- The thumb's key on a desktop keyboard; 50,000 a year.
- Datum: board's top face on the switch's axis; X right, Y rear.
- Its place is 133.35 × 19.05 mm. Neighbouring caps keep 0.475 mm inside their own places.
- Switch stem at X 0: shoulder 7 × 5.6 mm (X × Y) at Z 11.6, with a cross 3.6 mm high, arms 4 mm long, 1.27 and 1.10 mm thick.
- Two levelling sliders at X ±57.15: shoulder 4 × 6.8 mm at Z 11.6, same cross but 1.22 mm on the thick arm. They run in guides 9 mm high, with an oval opening 6.1 × 7.0 mm (X × Y) for whatever enters from above. Behind each guide a bridge 6 mm wide reaches Y 7.95, with its top at Z 6.2.
- Travel 4 mm. The switch's flange, 15.6 mm square, has its top at Z 6. Above it the housing narrows and rises to Z 11.6, where the stem sinks into an opening 7.2 × 5.8 mm (X × Y).
- Thumbs strike it anywhere along its length, up to 10 N; it must pull off by hand.

Thumbs roll over the front edge, so the top is crowned from front to rear by 0.8 mm, about R30. It leans 11 degrees to the rear.

It is an ABS shell with 1.5 mm walls, from a two-plate mould. The skirt measures 132.4 × 18.1 mm, which leaves 0.95 mm to the next caps. It starts at Z 10.6, so at full travel it stops 0.6 mm above the switch's flange and 0.4 mm above the bridges behind the guides. The walls lean in by 2.9 mm at the ends, 3.9 mm in front and 0.3 mm at the rear, and that serves as draft.

Three bosses, 6.4 × 5.5 mm ovals, take the crosses. The outer two are turned a quarter so that they lie along the sliders' shoulders and enter the guides. Their slots are 1.17 mm wide: 0.1 mm tight on the switch and 0.05 mm on the sliders, while the thin arms stay free. A tapered lead-in of 0.9 mm helps all three find their crosses together.

The model, in CadQuery:

```python
"""Space bar. Z 0 is the skirt's lower edge, 10.6 mm above the board's top face; X and Y are the brief's."""

from math import cos, radians, sin, tan
import cadquery as cq

U = 19.05
RIB_DRAFT = 0.75
SWITCH_H = 11.6
CROSS_H = 3.6
LONG_SPAN = 114.3
CAP_GAP, CAP_WALL, CAP_EDGE, SKIRT_Z = 0.95, 1.5, 0.4, 10.6
SIDE_LEAN, FRONT_LEAN, REAR_LEAN = 2.9, 3.9, 0.3  # how far the top stands in from the skirt
SKIRT_R, TOP_FRONT_R, TOP_REAR_R = 0.5, 1.7, 0.9
ROWS = {1: (10, -2), 2: (8.4, 2.5), 3: (8.1, 6), 4: (8.7, 11)}  # each profile's height and tilt to the rear
CROWN = 0.8
CAP_BOSS_L, CAP_BOSS_W = 6.4, 5.5  # oval, along the shoulder that it stands on
SOCKET_L, SOCKET_T, LEAD_IN, LEAD_IN_ANGLE = 4.1, 1.17, 0.9, 8  # standard MX socket, 0.1 tight on the cross's thick arm
CAP_SIZES = {"Space bar": (7, 1)}  # units centred on the switch


def cap_outline(w, d, share, inset):
    """The section of a cap of w x d units at that share of its height."""
    width = w * U - CAP_GAP - 2 * (share * SIDE_LEAN + inset)
    depth = d * U - CAP_GAP - share * (FRONT_LEAN + REAR_LEAN) - 2 * inset
    front_r = SKIRT_R + (TOP_FRONT_R - SKIRT_R) * share * (not inset)
    rear_r = SKIRT_R + (TOP_REAR_R - SKIRT_R) * share * (not inset)
    return (
        cq.Sketch()
        .push([(0, share * (FRONT_LEAN - REAR_LEAN) / 2)])
        .rect(width, depth)
        .reset()
        .vertices("<Y")
        .fillet(front_r)
        .reset()
        .vertices(">Y")
        .fillet(rear_r)
        .reset()
    )


def cap_plane(profile, inset=0):
    height, tilt = profile
    return cq.Plane(
        origin=(0, 0, height - inset),
        xDir=(1, 0, 0),
        normal=(0, sin(radians(tilt)), cos(radians(tilt))),
    )


def cap_form(profile, w, d, crown, inset):
    """A cap as a solid, inset from its outside and crowned from front to rear."""
    top = cap_plane(profile, inset)
    chord = d * U - CAP_GAP - FRONT_LEAN - REAR_LEAN
    radius = chord ** 2 / (8 * crown)
    skirt = cap_outline(w, d, 0, inset)
    roof = cap_outline(w, d, 1 - inset / profile[0], inset).moved(top.location * cq.Location((0, 0, 0.1)))
    axis = cq.Plane(
        origin=top.toWorldCoords((0, (FRONT_LEAN - REAR_LEAN) / 2, -radius)),
        xDir=top.yDir,
        normal=top.xDir,
    )
    barrel = cq.Workplane(axis).circle(radius).extrude(w * U, both=True)
    return (
        cq.Workplane("XY")
        .placeSketch(skirt, roof)
        .loft(ruled=True)
        .intersect(barrel)
        .faces(">Z")
        .edges()
        .fillet(CAP_EDGE)
    )


def cap_boss():
    """A boss with the standard MX cross socket: lead-in, seat, and coring up to the roof."""
    foot, seat = SWITCH_H - SKIRT_Z, CROSS_H + 0.1
    flare = 2 * LEAD_IN * tan(radians(LEAD_IN_ANGLE))
    boss = (
        cq.Workplane("XY", origin=(0, 0, foot))
        .slot2D(CAP_BOSS_L, CAP_BOSS_W)
        .extrude(SWITCH_H, taper=-RIB_DRAFT)
    )
    for z, depth, wider, taper in ((foot, LEAD_IN, flare, LEAD_IN_ANGLE), (foot, seat, 0, 0), (foot + seat, SWITCH_H, 0, RIB_DRAFT)):
        for length, width in ((SOCKET_L, SOCKET_T), (SOCKET_T, SOCKET_L)):
            arm = (
                cq.Workplane("XY", origin=(0, 0, z))
                .rect(length + wider, width + wider)
                .extrude(depth, taper=taper)
            )
            boss = boss.cut(arm)
    return boss


w, d = CAP_SIZES["Space bar"]
outside = cap_form(ROWS[4], w, d, CROWN, 0)
room = cap_form(ROWS[4], w, d, CROWN, CAP_WALL)

# a boss for each stem
boss = cap_boss()
stabiliser_boss = boss.rotate((0, 0, 0), (0, 0, 1), 90)
hollow = (
    room
    .cut(stabiliser_boss.translate((-LONG_SPAN / 2, 0, 0)))
    .cut(boss)
    .cut(stabiliser_boss.translate((LONG_SPAN / 2, 0, 0)))
)

result = outside.cut(hollow)
```
